Grass in a robotic mower is cut by small loose blades under a spinning disc. Each must swing back when it meets a stone, and owners replace them every season.

- Disc: 150 mm across, 2,800 rpm, reversing at each start.
- Pivot: a 6 mm shoulder, 1.3 mm high between disc and screw head, 62.5 mm from the disc's axis.
- Cutting circle: 180 mm across the outermost points.
- A blade folded fully inward must clear screw heads that reach 17 mm from the disc's axis.
- It must cut in both directions and keep its edge in sandy, wet grass.
- Light, so that little energy meets an obstacle.
- It must not rust fast between uses.
- Three per mower: 60,000 a year, spares not counted.

Sixty thousand flat pieces a year suit a stamping die. Stainless 420 hardens well and resists wet grass. The blade is pierced and blanked, hardened, then ground.

It measures 35 × 18 × 0.6 mm. The pivot hole lies 8 mm from the inner end, which puts the outer corners on the 180 mm circle. Folded inward, the tip stays 35 mm from the axis, well clear of the screw heads.

Both long edges are ground to 15°, since the disc reverses; each direction wears its own edge.

The 6.3 mm hole leaves 0.3 mm on the shoulder, and 0.6 mm of steel in a 1.3 mm gap leaves 0.7 mm, so the blade swings even when dirty. It weighs about 2.4 g. At 2,800 rpm it pulls outward with 0.0024 × 293² × 0.072 = 15 N, enough to hold it straight in grass while a stone can still push it back.

CAD program (CadQuery, mm):

```python
"""Blade. Both long edges cut; the origin is its pivot."""

import math
import cadquery as cq

BLADE_L, BLADE_W, BLADE_T, BLADE_EYE, BLADE_HOLE, BLADE_BEVEL, BLADE_CORNER = 35, 18, 0.6, 8, 6.3, 15, 0.5


def tan(degrees):
    return math.tan(math.radians(degrees))


w, back = BLADE_W / 2, BLADE_T / tan(BLADE_BEVEL)

plan = (
    cq.Workplane("XY", origin=(-BLADE_EYE, 0, 0))
    .box(BLADE_L, BLADE_W, BLADE_T, centered=(False, True, False))
    .edges("|Z")
    .fillet(BLADE_CORNER)
)

blade = (
    cq.Workplane("YZ", origin=(-BLADE_EYE, 0, 0))
    .polyline([(-w, 0), (w, 0), (w - back, BLADE_T), (back - w, BLADE_T)])
    .close()
    .extrude(BLADE_L)
    .intersect(plan)
    .cut(cq.Workplane("XY").circle(BLADE_HOLE / 2).extrude(2, both=True))
)

result = blade
```
